- Job: a cross wall at either end of a vehicle's battery bay. One design serves both places; 400 a year.
- Datum: x from the centreline, z from the floor, y from the wall's front face.
- Side walls: inner faces at x ±175.5. Their top flanges reach in to x ±126, with upper faces at z 347.5.
- Decks lie at z 347.5. At the front place two decks meet at y 12, with a gap of 1 centred there, and both edges need support.
- Drawer slide, 35 high, centred at z 100: M4 screws at x −100, 25 and 150.
- Battery connector: M4 at x 75, z 265 and 285. Fuse holder: M4 at x −58 and −2, z 275.
- Power cables pass at x 140, z 312, in a grommet for a 32 mm hole.
- Load: half of a 29 kg drawer, which pulls out 200 mm sideways.
- A floor frame, z 55 to 57.5, joins the wall on the bay's side. Lowest edge no lower than z 50.

Both places get the same piece, so one program serves 400 a year; at the rear place the connector and fuse holes stay empty. It is 2.5 mm S235, laser cut, folded once and welded to the side walls.

The wall is 351 wide and starts at z 55. Its top folds into a lip 22 deep. With the deck joint at y 12, the front deck's edge rests on 6.5 of flat behind the bend and the rear deck's on 9.5. The lip is 251 long, so it fits between the side flanges with 0.5 to spare at each end.

Three windows of 90 × 118 take out about 0.6 kg. They start at z 130, 12.5 above the slide, so the strip that carries the drawer's 142 N stays whole. Webs of 15 remain between them. The M4 holes are 5.4 mm, for clinch nuts.

CAD program (FreeCAD, mm):

```python
"""Bay bulkhead."""

import math

import FreeCAD as App
import Part
from FreeCAD import Vector

WALL = 2.5
CLINCH = {3: (4.2, 6.3, 1.5), 4: (5.4, 7.9, 2), 5: (6.4, 8.7, 2), 6: (8.7, 11, 4)}  # self-clinching nuts for thin sheet: shank, body, height; their hardened thread is 0.6 to 0.8 diameters long
HALF, TOP = 178, 350
INNER, FRAME_TOP = HALF - WALL, TOP - WALL
SKIRT_Z = 55
RAIL_X = 126
GROMMET_D = 32
DUCTS = [(-140, 312), (140, 312)]
TRAY_Z = 75
SLIDE_Z = TRAY_Z + 25
SLIDE_SCREWS = ((-100, 25, 150), (-75, 50, 125))
PLUG = (75, 275)
FUSE = (-30, 275)
PLUG_SCREW = 10
FUSE_SCREW = 28
SUPPLY_SCREWS = [(PLUG[0], PLUG[1] + s * PLUG_SCREW) for s in (-1, 1)] + [(FUSE[0] + s * FUSE_SCREW, FUSE[1]) for s in (-1, 1)]
REAR = Vector(0, 1, 0)


def holes(points, d):
    return [Part.makeCylinder(d / 2, WALL, Vector(x, 0, z), REAR) for x, z in points]


def window(x, width, bottom, top, radius):
    box = Part.makeBox(width, WALL, top - bottom, Vector(x, 0, bottom))
    corners = [e for e in box.Edges if abs(e.CenterOfMass.y - WALL / 2) < 1e-6]
    return box.makeFillet(radius, corners)


def folded_lip(lip, half):
    """Sheet folded to the rear at the top of the wall. The inside radius is one thickness."""
    bend_y, bend_z = 2 * WALL, FRAME_TOP - 2 * WALL

    def point(y, z):
        return Vector(-half, y, z)

    def bend(radius):
        d = radius * math.sqrt(0.5)
        return Part.Arc(point(bend_y - radius, bend_z), point(bend_y - d, bend_z + d), point(bend_y, bend_z + radius)).toShape()

    foot = FRAME_TOP - 10
    edges = [
        Part.makeLine(point(0, foot), point(0, bend_z)),
        bend(2 * WALL),
        Part.makeLine(point(bend_y, FRAME_TOP), point(lip, FRAME_TOP)),
        Part.makeLine(point(lip, FRAME_TOP), point(lip, FRAME_TOP - WALL)),
        Part.makeLine(point(lip, FRAME_TOP - WALL), point(bend_y, FRAME_TOP - WALL)),
        bend(WALL),
        Part.makeLine(point(WALL, bend_z), point(WALL, foot)),
        Part.makeLine(point(WALL, foot), point(0, foot)),
    ]
    return Part.Face(Part.Wire(edges)).extrude(Vector(2 * half, 0, 0))


def bulkhead(bottom, lip):
    """A cross wall whose top lip lies between the deck rails."""
    wall = Part.makeBox(2 * INNER, WALL, FRAME_TOP - 2 * WALL - bottom, Vector(-INNER, 0, bottom))
    return wall.fuse(folded_lip(lip, RAIL_X - 0.5)).removeSplitter()


cuts = holes(DUCTS[1:], GROMMET_D)
for x in (-150, -45, 60):
    cuts.append(window(x, 90, SLIDE_Z + 30, 248, 15))
cuts += holes(SUPPLY_SCREWS + [(x, SLIDE_Z) for x in SLIDE_SCREWS[0]], CLINCH[4][0])

result = bulkhead(SKIRT_Z, 22).cut(cuts).removeSplitter()
Part.show(result)
```
